The top of a linear axis's carriage is open along its middle, where a moving steel strip passes through. This part closes that opening against chips.

- Recess in the carriage's top: 228 mm long, 74 wide and 3.5 deep. A ledge 7 mm wide supports each long side.
- An end cap closes each end of the recess. Its tongue, level with the ledges, is to be held down by this part.
- Threads: four M3 in the carriage, below the tongues, at ±107 along and ±33.5 across from the middle.
- Flat tool plates are bolted onto the carriage's top face, so nothing may stand above it, screw heads included.
- The strip may rise to 1.4 mm below the ledges.
- No load but falling chips and an occasional hand. 200 a year.

The limits above and below leave room for a flat sheet and nothing else: no ribs, no folded edges. I laser cut it from 1.5 mm 5052-H32.

The thickness follows from the screw heads. In a recess 3.5 mm deep, 1.5 mm of sheet leaves 2.0, and an M3 button head is 1.65 high. The heads stay 0.35 mm under the tool plate, and the holes need no countersinking. A 2 mm sheet would push them out.

The outline is 227.6 × 73.6 mm, 0.2 mm smaller than the recess on every side, with R1 corners. Four 3.4 mm holes take the screws, which go on through the tongues into the carriage. So the same four screws hold the cover and both end caps.

CAD program (FreeCAD, mm):

```python
"""Carriage cover."""

import FreeCAD as App
import Part
from FreeCAD import Vector

TABLE_L = 228
LEDGE_Y = 37
LID_T = 1.5
LID_PLAY = 0.2
LID_SCREWS = [(x, y) for x in (-107, 107) for y in (-33.5, 33.5)]
CLEAR = {3: 3.4, 4: 4.5, 5: 5.5, 6: 6.6}


def oblong(x0, x1, y0, y1, height, r):
    """A plate between the corners, its upright edges rounded to r."""
    plate = Part.makeBox(x1 - x0, y1 - y0, height, Vector(x0, y0, 0))
    upright = [e for e in plate.Edges if e.BoundBox.ZLength > height / 2]
    return plate.makeFillet(r, upright)


cover = oblong(LID_PLAY - TABLE_L / 2, TABLE_L / 2 - LID_PLAY, LID_PLAY - LEDGE_Y, LEDGE_Y - LID_PLAY, LID_T, 1)
holes = [Part.makeCylinder(CLEAR[3] / 2, LID_T + 2, Vector(x, y, -1)) for x, y in LID_SCREWS]

result = cover.cut(holes)
Part.show(result)
```
